At the back of a robot's elbow, a motor and its cables need a cover against knocks and splashes.

Datum: the elbow axis in the arm's middle plane. x forward, y to the far side, z up.
- The motor is 90 mm square, centred on y 78, z 150, and runs from x 24 back to x −87. Its cables fill the space between it and the near side.
- The housing's rear face is at x 93.
- Near mounting face at y −70, with an M6 thread at x 90, z 187. A reducer 189 mm across, centred on the datum axis, stands on this face.
- A hose fitting on the near side, at x 80, z 116, stands out to y −80.5. Its mouth, 10 mm across, points back and ends at x 62.
- Far mounting face at y 128, with M6 threads at x 130, z 130 and 170.
- A panel connector with an M16 thread must be reachable from the far side at x −10, z 97.
- It comes off toward the rear for motor service.
- 1,000 are needed each year.

The hood carries no load but its own, so 1.5 mm DC01 is enough, laser-cut, folded and painted. A top panel with three flanges folded down from it, near, far and rear, makes the box in three bends without welding. The front and the underside stay open, so it slides off backward.

Its inside clears the motor by 3.5 mm at the rear, 4.5 mm above and 5 mm on the far side. The near panel's lower edge is cut to pass over the reducer and the hose fitting. On the far side an ear runs forward past the rear face to reach the two threads there.

The near and far holes lie on separate flanges, which folding shifts against each other, so the M6 holes are 7.5 mm and leave 0.75 mm of play all round. That play doesn't help across the 198 mm between the mounting faces: there the flanges spring to fit. A 16.3 mm hole takes the connector. Cut edges are broken by 0.3 mm for the fitter's hands.

CAD program (CadQuery, mm):

```python
"""Elbow hood."""

import math
import cadquery as cq

EDGE_BREAK = 0.3  # on all cut edges, holes included, except at the ends of the bends
J3_CASE_Y = -70
ROLL_REAR = 93
ELBOW_FAR = 128
HOOD_FAR_X = 130  # where the housing is thick enough for blind threads
HOOD_SCREW, HOOD_FAR_SCREWS = (90, 187), [(HOOD_FAR_X, 130), (HOOD_FAR_X, 170)]
HAND_SOCKET_AT = (-10, 97)

t = 1.5
back = 2 * t  # outer radius of the bends; the inner radius is one thickness
rear, front, top, near, far, ear = -92, ROLL_REAR - 2, 201, J3_CASE_Y - 1.5, ELBOW_FAR + 1.5, HOOD_FAR_X + 12
bottom = 82
seam = top - back
length, width = front - rear - back, far - near - 2 * back


def side(y, corners, holes):
    """An upright flange from y towards -y. A third number rounds that corner."""
    plate = cq.Workplane("XZ", origin=(0, y, 0)).polyline([c[:2] for c in corners]).close()
    for places, d in holes:
        plate = plate.pushPoints(places).circle(d / 2)
    plate = plate.extrude(t)
    for x, z, radius in (c for c in corners if len(c) == 3):
        corner = cq.selectors.NearestToPointSelector((x, y - t / 2, z))
        plate = plate.edges("|Y").edges(corner).fillet(radius)
    return plate.faces("|Y").edges("not >Z").chamfer(EDGE_BREAK)


def bend(centre, outward, along, length):
    """A quarter bend about an axis through centre."""
    s = math.sqrt(0.5)
    return (
        cq.Workplane(cq.Plane(centre, outward, along))
        .moveTo(0, t)
        .lineTo(0, back)
        .threePointArc((back * s, back * s), (back, 0))
        .lineTo(t, 0)
        .threePointArc((t * s, t * s), (0, t))
        .close()
        .extrude(length)
    )


roof = (
    cq.Workplane("XY", origin=(rear + back, near + back, top - t))
    .box(length, width, t, centered=False)
    .faces("|Z").edges(">X").chamfer(EDGE_BREAK)
)

near_side = side(
    near + t,
    [(rear + 3, seam), (front, seam), (front, top - 4), (101, 192, 3), (100, 184, 4), (65, 128, 4),
     (16, 114), (14, 99, 4), (-44, 89), (rear + 3, bottom)],
    [([HOOD_SCREW], 7.5)],
)

far_side = side(
    far,
    [(rear + 3, seam), (front, seam), (front, 186), (ear, 186, 4), (ear, 114, 4), (70, 82, 4), (rear + 3, bottom)],
    [(HOOD_FAR_SCREWS, 7.5), ([HAND_SOCKET_AT], 16.3)],
)

rear_side = (
    cq.Workplane("XY", origin=(rear, near + back, bottom))
    .box(t, width, seam - bottom, centered=False)
    .faces("|X").edges("not >Z").chamfer(EDGE_BREAK)
)

result = (
    roof
    .union(bend((front, near + back, seam), (0, -1, 0), (-1, 0, 0), length))
    .union(near_side)
    .union(bend((rear + back, far - back, seam), (0, 1, 0), (1, 0, 0), length))
    .union(far_side)
    .union(bend((rear + back, near + back, seam), (-1, 0, 0), (0, 1, 0), width))
    .union(rear_side)
)
```
